In a small air gripper this rod carries the piston's force, 220 N pushing and 166 N pulling, to a 4 x 8 mm hardened cross pin that drives two finger arms; 3,000 are needed a year. Measured up from the face where it seats on the piston stack, the pin's centre lies at 20 mm, the arms run on either side of the middle plane from 1.61 mm outward and reach as far as 6 mm below the pin's centre over the rod, and the fingers' shoulders come within 4.7 mm of the axis. Below the seat the stack offers a 7 mm hole, 4.2 mm deep, through which an M4 bolt reaches 6.9 mm into the rod; just above it sits a rubber stop ring, 14 x 9 x 1.5 mm, and beyond that the rod slides 5.6 mm through a greased lip seal, which ends 12.2 mm above the seat when the piston is down, and a hard-anodised 10 mm guide.

Everything but the flat end is round and coaxial, so the rod is turned from 303 stainless bar, which machines freely and won't rust in the seal. The running length is ground to 9.94 mm, 0.03 mm a side in the guide, and ends in a slim cone that opens the seal's lip on assembly.

The end is milled to a tang 3 mm thick, which leaves 0.11 mm to each arm, and 8 mm wide, which clears the fingers' shoulders. Its flats also hold the rod while the bolt is tightened. The cross hole is reamed to 3.99 mm for a press fit. A 3.97 mm hole would be too tight: 0.03 mm of interference would stretch the 2 mm walls beside the pin to about 200,000 x 0.03 / (2 x 4) x (1 + 4² / 8²) = 940 MPa at the hole's edge, and annealed 303 yields at about 240 MPa, so they would yield right through. The 3.99 mm hole leaves 0.01 mm, which brings this down to about 310 MPa: the metal next to the pin still yields a little, but the outer half of each wall stays elastic and grips the pin. Beside the hole 11.4 mm² of metal remains, so the piston's force adds 220 / 11.4 = 19 MPa.

A 9.2 mm neck, 1.5 mm long, stretches the rubber ring and traps it under the full diameter. The 6.96 mm spigot is 3.9 mm long, so it stops 0.3 mm short of the hole's floor and the shoulder seats. The M4 thread is 8 mm deep.

CAD program (FreeCAD, mm):

```python
"""Piston rod."""

import math
import FreeCAD as App
import Part
from FreeCAD import Vector

PITCH = {3: 0.5, 4: 0.7, 5: 0.8}
RUN_OUT = 2  # pitches of plain hole under a blind thread
DRILL_ANGLE = 140
SINK = 0.2  # countersink beyond a thread's major diameter
LEAD_ANGLE = 30  # lead-in that a seal passes
LEAD_IN = 0.3  # chamfer of bores, pilots and spigots
EDGE_BREAK = 0.2
PIVOT_X, PIVOT_Z = 15, 39.5
CLIP_Z = 1.5
CLIP_T = 1
GUIDE_D = 10  # rod guide
CLOSED_ANGLE = 6  # inward lean with the piston on the cap's bumper
DRIVE_PIN_D = 4
BUMPER_BORE = 9
BUMPER_T = 1.5
CAP_FLOOR = 2.5  # under the bumper
BOSS_L = 1.8
LOWER_LAND, UPPER_LAND = 0.9, 0.8  # on each side of the packing
SEAL_GROOVE_W = 2.5
RING_W = 2
MAGNET_T = 2.5
MAGNET_PLAY = 0.1  # the bolt doesn't clamp the magnet
HUB_L = 1.8
PILOT_D = 7
BOLT = 4
SEAL_GROOVE_Z = BOSS_L + LOWER_LAND
RING_Z = SEAL_GROOVE_Z + SEAL_GROOVE_W + UPPER_LAND
HUB_Z = RING_Z + RING_W
PISTON_L = HUB_Z + HUB_L
HOLDER_WEB = 0.8
HOLDER_HUB_L = MAGNET_T + MAGNET_PLAY - HUB_L  # locates it in the magnet
ROD_D = GUIDE_D - 0.06  # ground, runs in the hard-anodised guide
ROD_LEAD = 0.5  # cone that opens the packing's lip
NECK_D = BUMPER_BORE + 0.2  # the bumper is stretched onto it and shut in by the holder
SPIGOT_D, SPIGOT_L = PILOT_D - 0.04, 3.9
ROD_THREAD_DEPTH = 8
TANG_D, TANG_T, TANG_UNDER, TANG_OVER, TANG_CHAMFER = 8, 3, 6.2, 4, 0.5  # flat end between the two arms; a fixture holds it while the bolt is tightened
DRIVE_HOLE_D = DRIVE_PIN_D - 0.01  # reamed, the roller is pressed in; at 0.03 the walls beside it would yield right through
CAP_Z = CLIP_Z + CLIP_T
PISTON_Z = CAP_Z + CAP_FLOOR + BUMPER_T
HOLDER_Z = PISTON_Z + PISTON_L
ROD_Z = HOLDER_Z + HOLDER_HUB_L + HOLDER_WEB
DRIVE_Z = PIVOT_Z - PIVOT_X * math.tan(math.radians(CLOSED_ANGLE))
ROD_PIN_Z = DRIVE_Z - ROD_Z
TANG_Z = ROD_PIN_Z - TANG_UNDER
ROD_L = ROD_PIN_Z + TANG_OVER


def drill_point(d):
    return d / 2 / math.tan(math.radians(DRILL_ANGLE / 2))


def lead_length(step, angle=LEAD_ANGLE):
    """Length of a seal's lead-in that rises by step."""
    return step / math.tan(math.radians(angle))


def turned(*outline):
    """A solid of revolution about Z from its half section (radius, z)."""
    points = [Vector(0, radius, z) for radius, z in outline]
    section = Part.Face(Part.makePolygon(points + points[:1]))
    return section.revolve(Vector(0, 0, 0), Vector(0, 0, 1), 360)


def tapped_hole(size, depth):
    """A blind, countersunk thread over its tap drill, along -Z from the face."""
    r, core = size / 2, size - PITCH[size]
    drilled = depth + RUN_OUT * PITCH[size]
    return turned((0, 0), (r + SINK, 0), (r, -SINK), (r, -depth), (core / 2, -depth), (core / 2, -drilled), (0, -drilled - drill_point(core)))


def through_hole(d, length, sink):
    """A hole along Z, centred on the origin and chamfered at both mouths."""
    r, end = d / 2, length / 2
    return turned((0, -end), (r + sink, -end), (r, sink - end), (r, end - sink), (r + sink, end), (0, end))


r, spigot, neck, tang = ROD_D / 2, SPIGOT_D / 2, NECK_D / 2, TANG_D / 2
rod = turned((0, -SPIGOT_L), (spigot - LEAD_IN, -SPIGOT_L), (spigot, lead_length(LEAD_IN) - SPIGOT_L), (spigot, 0),
             (neck - EDGE_BREAK, 0), (neck, EDGE_BREAK), (neck, BUMPER_T), (r, BUMPER_T),
             (r, TANG_Z - lead_length(ROD_LEAD)), (r - ROD_LEAD, TANG_Z),
             (tang, TANG_Z), (tang, ROD_L - TANG_CHAMFER), (tang - TANG_CHAMFER, ROD_L), (0, ROD_L))

# two flats that let the fingers' arms pass, and the drive pin's hole across them
for y in (-TANG_T / 2 - ROD_D, TANG_T / 2):
    rod = rod.cut(Part.makeBox(ROD_D, ROD_D, ROD_L, Vector(-r, y, TANG_Z)))
rod = rod.removeSplitter()
pin_hole = through_hole(DRIVE_HOLE_D, TANG_T, EDGE_BREAK)
pin_hole.Placement = App.Placement(Vector(0, 0, ROD_PIN_Z), App.Rotation(Vector(1, 0, 0), 90))
rod = rod.cut(pin_hole)

# thread for the piston bolt
thread = tapped_hole(BOLT, ROD_THREAD_DEPTH)
thread.Placement = App.Placement(Vector(0, 0, -SPIGOT_L), App.Rotation(Vector(1, 0, 0), 180))
rod = rod.cut(thread)

result = rod
Part.show(result)
```
